Under a tracked robot's hull, a hatch gives access to motors and electronics. Design its lid; we need 100 a year.

- Opening: 466 x 404 mm, 5 mm corners, with a sealing land 24 mm wide round it.
- Captive M6 threads in the hull, measured from the opening's centre: y ±214 at x 0, ±122.5 and ±245; y ±72 at x ±245.
- A sponge gasket and 1.6 mm stop washers lie between hull and lid.
- Inside pressure can reach 4 kPa before the hull's relief valve opens.
- Any water inside must drain through a standard M10 x 1 plug with a 16 mm sealing washer. The hull often stands nose up.
- Lid, screw heads and plug stay within 15 mm below the hull floor, for ground clearance.
- Wet, gritty surroundings.

A flat plate does this: 514 x 452 mm, which covers the whole sealing land, laser cut from 4 mm 5052-H32. The alloy resists corrosion, and there is no fold to distort the sealing face.

At 4 kPa the free span of 466 x 404 mm sees about 14 MPa. The load is 4 kPa × 0.188 m² = 753 N, or 54 N a screw. The 4 mm also gives the M10 x 1 drain plug four threads without a welded boss.

The drain is on the centreline, 40 mm from the rear edge, where water collects with the nose up. That is 16 mm inside the opening, so the plug stays clear of the gasket. Fourteen 6.6 mm holes match the hull's threads. With gasket gap and plug head, the lowest point is about 10 mm below the floor.

The part in OpenSCAD (millimetres):

```openscad
// Lid. X points forward, Z up from the underside; the opening's centre is at X = -183, Y = 0.

$fn = 96;
eps = 0.01;

CLEAR_6 = 6.6;  // ISO 273 medium, M6
SEAL_BAND = 24;
HATCH_SCREW_Y = 72;
HATCH_T = 4;    // thickness
HATCH_Y = 226;  // half the width
LID = [-440, 74];
CORNER_R = 5;
PLUG_D = 10;
PLUG_FROM_END = 40;

function spread(first, last, count) =
    [for (k = [0 : count - 1]) first + (last - first) * k / (count - 1)];

// Screws on the left half, in order round
function hatch_screws(ends, count) =
    let (row = spread(ends[0] + SEAL_BAND / 2, ends[1] - SEAL_BAND / 2, count))
    concat(
        [[row[0], HATCH_SCREW_Y]],
        [for (x = row) [x, HATCH_Y - SEAL_BAND / 2]],
        [[row[count - 1], HATCH_SCREW_Y]]
    );

LID_SCREWS = hatch_screws(LID, 5);

module both_hands() {
    children();
    mirror([0, 1, 0]) children();
}

module hatch_outline(ends) {
    offset(r = CORNER_R) offset(delta = -CORNER_R)
        translate([ends[0], -HATCH_Y])
            square([ends[1] - ends[0], 2 * HATCH_Y]);
}

module hole(d) {
    translate([0, 0, -eps])
        cylinder(h = HATCH_T + 2 * eps, d = d);
}

module plate(ends, screws) {
    difference() {
        linear_extrude(HATCH_T) hatch_outline(ends);
        both_hands()
            for (p = screws)
                translate(p) hole(CLEAR_6);
        translate([ends[0] + PLUG_FROM_END, 0]) hole(PLUG_D);
    }
}

plate(LID, LID_SCREWS);
```
